Where a robot's forearm tube enters its cast elbow, twelve countersunk M4 screws sit round the joint, in a recess 11 wide with a floor 98 across. The recess is open toward the tube, and the casting beside it is 99.4 across. The screws must be hidden and kept from daily wiping liquid, yet a technician has to reach them without tools. The forearm tube is 85 across. 200 a year, in a cleanroom.

A stretched rubber ring closes the recess, and can be rolled aside onto the thinner tube whenever the screws are wanted. EPDM stands up to water and alcohol.

Its bore is 94 and its outside 96.5 before it is fitted, so the floor of 98 stretches it by 4%. Extruded hose of this size can vary by 1 to 2 mm in diameter. With a bore of 97.5, stretched by only 0.5 mm, some rings would lie loose, let wiping liquid in and creep off the open side; at 94 the ring still grips if the hose comes out 2 mm too wide. It is 11 wide, like the recess, and 1.25 thick, which leaves it about half a millimetre above the casting.

A ring of constant section is just a slice of hose. I have it cut from extruded hose of 96.5 mm outside diameter, which saves a mould for 200 pieces.

CAD program (OpenSCAD, mm):

```openscad
// Elbow band.

$fn = 192;

eps = 0.01;

band_rubber = 1.25;
band_stretch = 4;  // on the diameter, from the free ring's bore to the recess's floor

// The elbow's coupling: a spigot in a socket, held by radial screws under a rubber band.
r = 50;
band = 11;

floor_d = 2 * (r - 1);  // of the recess
bore = floor_d - band_stretch;  // the ring is drawn free, as it is cut from the hose
outside = bore + 2 * band_rubber;
low = -band;
high = 0;

module ring() {
    translate([0, 0, low])
        difference() {
            cylinder(d = outside, h = high - low);
            translate([0, 0, -eps])
                cylinder(d = bore, h = high - low + 2 * eps);
        }
}

ring();
```
